The middle board of a workbench top must lift out by hand, yet stay put when the top is tilted or carried. It rests on two rails, through one spacer each. The datum is the board's fixing hole, at the rail's top face.

- The board's underside is 36 mm up. Its edges are 50 mm ahead and 42 mm behind. Its hole is for an M8 screw from above.
- The rail is 30 mm wide, its web 1.5 mm thick. A 14.4 mm slot runs from ahead of the board to 24 mm behind the datum. A 9 mm hole lies 35 mm behind.
- Under the slot a 12 mm screw runs along the rail, its axis 18 mm down.
- Load: 500 N down; the board weighs about 1 kg.
- The board must not rock or slide.
- 100,000 spacers a year.

To stop rocking, the spacer reaches from edge to edge, 90 mm under the 92 mm board. The rear is a ribbed box as wide as the rail. The front is a thin crossbar on a central rib, which leaves the sides open to finger and thumb.

There, two arms hang through the slot. Their barbs hook 1.5 mm under the web on each side, with 0.5 mm of play, and their tips end 8 mm down, 4 mm above the screw. Pinching bends each 2.6 mm arm by 1.5 mm over about 35 mm, a strain near 0.5 %, which glass-filled PA6 takes again and again.

An 8 mm peg in the 9 mm hole stops sliding. The M8 nut sits in a hexagonal pocket, 8 mm deep from below, so it needs no spanner. Core and cavity part vertically, and two slides form the room over the barbs.

CAD program (CadQuery, mm):

```python
"""Latch spacer. Carries the middle board from edge to edge. Two barbed arms click under the rail's web; finger and thumb pinch them to lift it out"""

import math

import cadquery as cq

DRAFT = 1
MIDDLE_D = 92
MIDDLE_FIX = 50
BOARD_HOLE = 9
RAIL_W = 30
RAIL_T = 1.5
SPACER_H = 36
SPACER_BAYS = (14, 18, 14)
SPACER_WALL = 2.5
SPACER_FLOOR = 3
PEG_H = 4
STEM_D = 14
SLOT_W = 14.4
NUT_TRAP = 8
LATCH_AT, LATCH_W, LATCH_T, LATCH_ROOT, LATCH_GRIP, LATCH_PLAY, LOCATOR_AT, LOCATOR_D = -29, 14, 2.6, 33, 1.5, 0.5, 35, 8


def rounded_block(front, width, length, radius, depth, taper):
    """A block with rounded corners, drawn at the top of the spacer and narrowing downwards"""
    outline = cq.Sketch().rect(width, length).vertices().fillet(radius)
    return (
        cq.Workplane("XY", origin=(0, front + length / 2, SPACER_H))
        .placeSketch(outline)
        .extrude(-depth, taper=taper)
    )


def ribbed_block(front, bays):
    """An open-topped block as wide as the rail, with a rib between each two bays"""
    block = rounded_block(front, RAIL_W, sum(bays) + (len(bays) + 1) * SPACER_WALL, 3, SPACER_H, DRAFT)
    for n, bay in enumerate(bays):
        start = front + sum(bays[:n]) + (n + 1) * SPACER_WALL
        pocket = rounded_block(start, RAIL_W - 2 * SPACER_WALL, bay, 2, SPACER_H - SPACER_FLOOR, DRAFT)
        block = block.cut(pocket.faces("<Z").edges().fillet(0.8))
    return block


front, bay, rib, arm, catch = 1 - MIDDLE_FIX, SPACER_BAYS[1], 3.6, STEM_D / 2 + 0.3, -RAIL_T - LATCH_PLAY
box, tip = -bay / 2 - SPACER_WALL, catch - 6

spacer = ribbed_block(box, (bay, MIDDLE_D - MIDDLE_FIX - 1 + box - SPACER_WALL))

# end rib, and the web that ties it to the block
web_start, web_end = front + rib / 2, box + 2
web = (
    cq.Workplane("XY", origin=(0, (web_start + web_end) / 2, SPACER_H))
    .rect(rib, web_end - web_start)
    .extrude(-SPACER_H, taper=0.6)
)
spacer = spacer.union(rounded_block(front, RAIL_W, rib, 1, SPACER_H, 0.6)).union(web)
spacer = spacer.union(
    cq.Workplane("XY", origin=(0, front + rib / 2, -3)).box(STEM_D, rib - 1, 3, centered=(True, True, False))
)

# locator
spacer = spacer.union(
    cq.Workplane(obj=cq.Solid.makeCone(LOCATOR_D / 2 - 0.3, LOCATOR_D / 2, PEG_H, cq.Vector(0, LOCATOR_AT, -PEG_H)))
)
spacer = spacer.cut(
    cq.Workplane(obj=cq.Solid.makeCone(1.6, 1.9, SPACER_FLOOR + 2, cq.Vector(0, LOCATOR_AT, -2)))
)

# latch
latch_top = cq.Workplane("XY", origin=(0, LATCH_AT, SPACER_H))
root = latch_top.rect(2 * arm, LATCH_W).extrude(LATCH_ROOT - SPACER_H, taper=DRAFT / 2)
arms = (
    latch_top.pushPoints([(-arm + LATCH_T / 2, 0), (arm - LATCH_T / 2, 0)])
    .rect(LATCH_T, LATCH_W)
    .extrude(tip - SPACER_H, taper=DRAFT / 2)
)
barb = SLOT_W / 2 + LATCH_GRIP
barbs = (
    cq.Workplane("XZ", origin=(0, LATCH_AT, 0))
    .polyline([(arm - 1, catch), (arm - 1, tip), (barb, catch - 1), (barb, catch)])
    .close()
    .extrude(LATCH_W / 2 - 0.6, both=True)
    .mirror("YZ", union=True)
)
spacer = spacer.union(root).union(arms).union(barbs)

spacer = spacer.union(cq.Workplane(obj=cq.Solid.makeCone(10.2, 10, NUT_TRAP + SPACER_FLOOR)))
# trap for an M8 nut
spacer = spacer.cut(
    cq.Workplane("XY").polygon(6, 13.5 / math.cos(math.radians(30))).extrude(NUT_TRAP, taper=DRAFT)
)
spacer = spacer.cut(cq.Workplane("XY").circle(BOARD_HOLE / 2).extrude(SPACER_H))

result = spacer
```
